A bench cabinet holds a noisy ultrasonic probe, with mains electronics above it. This part is the cabinet's wall. Heights are from the bench, x from the centreline.

- Enclose a steel floor (top at 20 mm) and partition (top at 390 mm), joined for good. Both measure 317.6 mm square over their 12 mm flanges, which turn down except at the floor's back, with 10 mm corners.
- Front: back onto a pressed frame whose recess is 238 × 326 mm with 14 mm corners, centred at x −4, height 193. A 7 N door closes flat around it. Its hinges take M4 screws at x −141, heights 60, 86, 300 and 326.
- Back: stay open for hands and long screwdrivers. A removable 292 × 378 mm panel covers the gap, with M4 screws at x ±139, heights 40, 199 and 358.
- Weigh more per area than the door's 7.1 kg/m², to hold sound in.
- Stand wet wiping.
- 1,500 a year, from a sheet-metal shop.

One folded sheet can wrap the square floor and partition and needs no tool of its own. I take 1.2 mm mild steel: 1.2 × 7.85 = 9.4 kg/m², above the door's 7.1. It is laser-cut flat, about 997 × 382 mm, and bent four times to a 10 mm inside radius, which follows the corners of floor and partition.

It runs from 8 to 390 mm high, so it covers the floor's down-turned flanges and ends flush with the partition.

At the back the sheet returns 30 mm on each side. That leaves 260 mm open, and the panel laps each return by 16 mm. M4 would find only 1.2 / 0.7 = 1.7 turns of thread in this sheet, so six 5.4 mm holes take pressed-in nuts.

The front opening equals the frame's recess, so no edge stands proud inside it. To its left, 37 mm of steel remains for the hinges, with 4.5 mm holes clear of the bend. Powder coat goes on after spot welding.

The part in build123d (millimetres):

```python
"""Shell."""

from build123d import *

WIDTH = 320
DEPTH = 320
SHEET = 1.2
ROLL_R = 10
CORNER_R = ROLL_R + SHEET
FOOT_H = 8
DECK_Z = 390
CLEAR = {3: 3.4, 4: 4.5, 5: 5.5}
CLINCH = {3: (4.2, 6.3, 1.5), 4: (5.4, 7.9, 2)}  # hole, body, height
REAR_OPENING = 260
REAR_SCREWS = [(x, z) for x in (-139, 139) for z in (40, 199, 358)]
DOOR_Z = 193
DOOR_LEFT = -125
DOOR_W = 242
DOOR_H = 330
DOOR_LAP = 2
SEAT_W = DOOR_W - 2 * DOOR_LAP
SEAT_H = DOOR_H - 2 * DOOR_LAP
SEAT_R = 14
SEAT_X = DOOR_LEFT + DOOR_W / 2
HINGE_X = -129
LEAF_HOLE = 12
HINGE_ZS, LEAF_HOLES = (-120, 120), (-13, 13)
HINGE_SCREWS = [z + dz for z in HINGE_ZS for dz in LEAF_HOLES]
CUT = Mode.SUBTRACT

with BuildPart() as p:
    with BuildSketch(Plane.XY.offset(FOOT_H)):
        with Locations((0, DEPTH / 2)):
            RectangleRounded(WIDTH, DEPTH, CORNER_R)
            RectangleRounded(WIDTH - 2 * SHEET, DEPTH - 2 * SHEET, ROLL_R, mode=CUT)
        with Locations((0, DEPTH)):
            Rectangle(REAR_OPENING, 10, mode=CUT)
    extrude(amount=DECK_Z - FOOT_H)
    with BuildSketch(Plane.XZ):
        with Locations((SEAT_X, DOOR_Z)):
            RectangleRounded(SEAT_W, SEAT_H, SEAT_R)
        with Locations(*[(HINGE_X - LEAF_HOLE, DOOR_Z + z) for z in HINGE_SCREWS]):
            Circle(CLEAR[4] / 2)
    with BuildSketch(Plane.XZ.offset(SHEET - DEPTH)):
        with Locations(*REAR_SCREWS):
            Circle(CLINCH[4][0] / 2)
    extrude(amount=-SHEET, mode=CUT)

result = p.part
```
